- Keeps a steering slide down on its bed, and houses the spring-loaded tappet above it.
- Datum: the drive shaft's axis in the slide's middle plane. The slide runs 20 degrees downhill to the rear; "above" is square to it.
- Slide: 15 mm wide, top 10.5 mm above the axis. A lug on it, 10.4 mm wide, stands up into the housing to 21.2 mm above the axis and moves with the slide. A second spring, also 8.8 mm across, sits between the lug and the tappet's head.
- Tappet: 6 mm stem, 16 mm above the axis; head 10.4 mm wide and 10.7 mm high.
- Return spring: 8.8 mm across, 17 N, front end 3.55 mm ahead of the axis, measured along the slide.
- Cam: 76 mm across, 4 mm thick, 83.75 mm behind at shaft height. It floats 1.3 mm sideways and dips into the housing.
- Flat rails at shaft height, 7.9 to 17.8 mm inboard, with screw holes 13.1 mm inboard, 19 and 43.5 mm behind. A 6 mm gear pin, half sunk in them 54.75 mm behind, must be held down.
- Lift from the slide: 10 N, or 190 N jammed.
- Pool water. 20,000 a year.

Four jobs meet within a few centimetres, so one moulding does them all and goes on with two screws. ASA is stiff enough and stands pool water.

A 3 mm foot lies on the rails. Beside it an upright web with two gussets carries a sloping housing, 14.8 mm wide, over the slide. The housing's lower edges run 0.15 mm above the slide and hold it down. Its tunnel is about 11 mm wide, which clears the tappet's head by 0.3 mm or more on each side and the slide's lug by 0.29 mm, and takes both springs. Its roof, 21.5 mm above the axis, clears the lug by 0.3 mm.

A wall 2.2 mm thick closes the front end. It seats the return spring and lets the stem through a 6.3 mm hole. The roof has a notch 7.6 mm wide, which leaves 1.8 mm on each side of the cam for its float. An arch at the foot's rear holds the gear pin.

In a jam the slide lifts 17.8 mm from the foot's inner edge, and the screws hold only 4.7 mm from it. Together they take 190 × 17.8 / 4.7 = 720 N, so their hold has to be tested.

The model, in CadQuery:

```python
"""Slide cap. Guides the slide from above, houses the tappet, seats its return spring and holds down the reduction gears' pin.

The origin lies on the wheels' axle in the cleaner's middle plane; x runs outboard, y to the rear and z up.
The datum, the drive shaft's axis in the slide's middle plane, is at x = 91.5, y = -67.5, z = 0."""

import cadquery as cq
from math import cos, radians, sin, sqrt, tan

WALL = 2.5
DRAFT = 0.6
ROD_D = 6
CLIP_T = 0.7
DRIVE_M = 1.25
PINION_TEETH = 12
TRANSFER_TEETH = (30, 16)
IDLER_TEETH = 26
COUPLER_TEETH = 24
RING_TEETH = 120
STEER_M = 1
SMALL_TEETH = 14
LARGE_TEETH = 44
SHAFT_Y = -DRIVE_M * (RING_TEETH - PINION_TEETH) / 2
SECOND_Y = SHAFT_Y + DRIVE_M * (COUPLER_TEETH + IDLER_TEETH) / 2
FIRST_Y = SECOND_Y + DRIVE_M * (IDLER_TEETH + TRANSFER_TEETH[1]) / 2
MAIN_Y = FIRST_Y + DRIVE_M * (TRANSFER_TEETH[0] + PINION_TEETH) / 2
STACK_Y = MAIN_Y - STEER_M * (SMALL_TEETH + LARGE_TEETH) / 2
STACK_RAIL = 73.7
GUIDE_RAIL = 81.1
PIN_X = 29
STACK_PIN_L = 50
LID_T = 3
SLIDE_X = 91.5
SLIDE_TILT = 20
SLIDE_T = 15
SLIDE_R = 10.5
OVERRUN = 0.5
GUIDE_PLAY = 0.15
GUIDE_Y = -52.5
ROOF_END = -19.5
CAM_R = 38
CAM_T = 4
FOLLOWER_R = 4
CAM_CLEAR = 1.8  # room on each side of the cam in the slide cap's roof, for its end float on the main shaft
STEM_D, STEM_V, HEAD_W, SEAT_T, TAPPET_SPARE = 6, 16, 10.4, 2.2, 0.8
SPRING_L = 16
CAM_U, CAM_V = ((MAIN_Y - SHAFT_Y) * f(radians(SLIDE_TILT)) for f in (cos, sin))
FOLLOWER_U = CAM_U - sqrt((CAM_R + FOLLOWER_R) ** 2 - (CAM_V - STEM_V) ** 2)
HEAD_U = FOLLOWER_U - FOLLOWER_R - 0.6 - SEAT_T
LUG_U = HEAD_U - SPRING_L - SEAT_T
SEAT_U = LUG_U - OVERRUN - CLIP_T - SPRING_L
LEDGE_V, ROOF_V = SLIDE_R + GUIDE_PLAY, 2 * STEM_V - SLIDE_R
CAP_SCREWS = [(GUIDE_RAIL - 2.7, y) for y in (-48.5, -24)]

# The steering slide's plane: u along the slide, v square to it
ALONG_SLIDE = (0, cos(radians(SLIDE_TILT)), -sin(radians(SLIDE_TILT)))
SLIDE = cq.Plane(origin=(0, SHAFT_Y, 0), xDir=ALONG_SLIDE, normal=(1, 0, 0))


def block(x0, x1, y0, y1, z0, z1, taper=0):
    """A block with this plan at z0, whose sides lean in toward z1."""
    return (
        cq.Workplane("XY", origin=((x0 + x1) / 2, (y0 + y1) / 2, z0))
        .rect(x1 - x0, y1 - y0)
        .extrude(z1 - z0, taper=taper)
    )


def rod(r, x0, x1, y=0, z=0):
    """A cylinder along x."""
    return cq.Workplane("YZ", origin=(x0, y, z)).circle(r).extrude(x1 - x0)


def sloping(u0, u1, v0, v1, x0=70, x1=110):
    """A block that lies along the steering slide."""
    return (
        cq.Workplane(SLIDE)
        .workplane(offset=x0)
        .moveTo((u0 + u1) / 2, (v0 + v1) / 2)
        .rect(u1 - u0, v1 - v0)
        .extrude(x1 - x0)
    )


def tunnel():
    """The springs' room under the slide cap's roof."""
    w = HEAD_W / 2 + 0.5
    return sloping(SEAT_U, 70, 0, ROOF_V).intersect(block(SLIDE_X - w, SLIDE_X + w, -90, 10, -10, 30, DRAFT))


def cap_hole():
    """The stem's hole in the return spring's seat. Its floor is level, so that a side core draws out of it to the front."""
    r, wires = STEM_D / 2 + 0.15, []
    for u, drop in ((SEAT_U + 0.1, 0.1), (SEAT_U - SEAT_T - 0.1, 1.1)):
        plane = cq.Plane(
            origin=SLIDE.toWorldCoords((u, STEM_V, SLIDE_X)),
            xDir=(1, 0, 0),
            normal=tuple(-c for c in ALONG_SLIDE),
        )
        wires.append(
            cq.Workplane(plane)
            .moveTo(r, 0)
            .threePointArc((0, r), (-r, 0))
            .lineTo(-r, -drop)
            .threePointArc((0, -r - drop), (r, -drop))
            .close()
            .val()
        )
    return cq.Workplane(obj=cq.Solid.makeLoft(wires, True))


x, t, w = GUIDE_RAIL + WALL, SLIDE_T / 2 - 0.1, HEAD_W / 2
cap = block(STACK_RAIL, x, GUIDE_Y, STACK_Y + 8, 0, LID_T)

# The housing, on a web with two gussets
housing = sloping(SEAT_U - SEAT_T, 70, LEDGE_V, ROOF_V + SEAT_T).intersect(
    block(SLIDE_X - t, SLIDE_X + t, -90, ROOF_END, -10, 30, DRAFT)
)
web = sloping(0, 70, -20, ROOF_V + 1).intersect(
    block(x - 1.6, SLIDE_X - w, GUIDE_Y, ROOF_END - 1, 0, 30, DRAFT)
)
cap = cap.union(web).union(housing)
for y in (-42, -31):
    gusset = (
        cq.Workplane("XZ", origin=(0, y, 0))
        .polyline([(STACK_RAIL + 0.5, 1), (x - 0.5, 1), (x - 0.5, 10), (STACK_RAIL + 0.5, LID_T)])
        .close()
        .extrude(1, both=True)
        .intersect(block(70, 90, y - 1, y + 1, 0, 12, DRAFT))
    )
    cap = cap.union(gusset)
arch = rod(ROD_D / 2 + 2.4, STACK_RAIL - 1, 90, STACK_Y).intersect(
    block(STACK_RAIL, PIN_X + STACK_PIN_L + WALL, -30, 10, 0, 8, DRAFT)
)
cap = cap.union(arch)

# The rooms under the slide cap: over the slide and round the gear pin
cap = (
    cap.cut(tunnel())
    .cut(sloping(-30, 70, -20, LEDGE_V, GUIDE_RAIL + WALL))
    .cut(rod(ROD_D / 2, STACK_RAIL - 2, PIN_X + STACK_PIN_L + 0.2, STACK_Y))
    .cut(cap_hole())
    .cut(cq.Workplane("XY").pushPoints(CAP_SCREWS).circle(1.9).extrude(LID_T))
)

# The roof is notched for the cam; a ledge in each of its corners stops the tappet's head
lean = 20 * tan(radians(DRAFT))
notch = CAM_T / 2 + CAM_CLEAR + lean
cap = cap.cut(block(SLIDE_X - notch, SLIDE_X + notch, MAIN_Y - CAM_R - 1.5 - lean, lean, 20, 0, DRAFT))
for s in (-1, 1):
    cap = cap.union(
        sloping(
            SEAT_U - 1, HEAD_U - TAPPET_SPARE, ROOF_V - 1.3, ROOF_V + 1, SLIDE_X + s * (w - 1.3), SLIDE_X + s * (w + 1)
        )
    )

result = cap
```
